- Closes one end of a weight bench's rear crossbar and stands on the floor.
- Datum: the floor and the bench's centreline.
- The crossbar is a steel tube, 70 mm front to back and 50 mm high, with its underside 7 mm above the floor. Its end is cut at 60 degrees to the floor, leaning inward towards the top, and crosses the tube's mid-height (32 mm up) 246 mm from the centreline.
- Nothing may reach further than 350 mm from the centreline.
- Load: about 3 kN when the lifter leans to one side.
- Gym floors, wet wiping, bare shins and toes nearby.
- 4,000 a year, in a shop with a laser and a press brake but no press tools.

One bent plate can do both jobs: a sloping wall that caps the tube and a flat toe on the floor. I use 3 mm S235, laser cut and bent once through 60 degrees with a 3 mm inside radius.

The wall is 88 mm wide and rises to 70 mm above the floor. It therefore stands 9 mm past the tube on each side and 13 mm above it, which leaves a ledge for the weld at the sides and top. The 3 kN runs down this wall into the heel, right beside the tube's end.

The toe runs about 50 mm further out, to 316 mm from the centreline, and steadies the bench. It is no beam: about 600 N at its very tip would bend it. The free corners are rounded to 6 mm for the sake of shins and coating. The foot is welded on, then powder coated with the crossbar.

The model, in OpenSCAD:

```openscad
// Rear foot. Closes the crossbar's end and runs out flat on the floor; the origin is where its upper faces meet, 3 mm above the floor and 266 mm from the bench's centreline, with x outward and y up.

$fn = 96;

SHEET = 3;
CROSS_Z = 32;
CROSS_L = 492;
CROSS_SLOPE = 60;
FOOT_W = 88;
FOOT_TIP = 316;
FOOT_H = 70;
FOOT_R = 6;
eps = 0.01;

function polar(length, angle) = length * [cos(angle), sin(angle)];

FOOT_HEEL = CROSS_L / 2 + (CROSS_Z - SHEET) / tan(CROSS_SLOPE) + SHEET / sin(CROSS_SLOPE);
FOOT_TAB = FOOT_TIP - FOOT_HEEL;
FOOT_SLOPE = (FOOT_H - SHEET) / sin(CROSS_SLOPE);

top = polar(FOOT_SLOPE, 180 - CROSS_SLOPE);
under = polar(SHEET, 270 - CROSS_SLOPE);
bend = [SHEET * tan(CROSS_SLOPE / 2), SHEET];  // centre of both bend radii
bend_steps = 16;

function bend_arc(r, from, to) =
    [for (i = [0 : bend_steps]) bend + polar(r, from + (to - from) * i / bend_steps)];

module profile() {
    polygon(concat(
        [top, top + under],
        bend_arc(2 * SHEET, 270 - CROSS_SLOPE, 270),
        [[FOOT_TAB, -SHEET], [FOOT_TAB, 0]],
        bend_arc(SHEET, 270, 270 - CROSS_SLOPE)
    ));
}

// Rounds both corners of a sheet that runs along x and ends at x = 0
module end_corners() {
    rotate([90, 0, 0])
        linear_extrude(height = 2 * (SHEET + eps), center = true)
            for (side = [0, 1])
                mirror([0, side])
                    translate([-FOOT_R, FOOT_W / 2 - FOOT_R])
                        difference() {
                            square(FOOT_R + eps);
                            circle(r = FOOT_R);
                        }
}

module foot() {
    difference() {
        linear_extrude(height = FOOT_W, center = true)
            profile();
        translate([FOOT_TAB, 0, 0])
            end_corners();
        translate([top.x, top.y, 0])
            rotate([0, 0, 180 - CROSS_SLOPE])
                end_corners();
    }
}

foot();
```
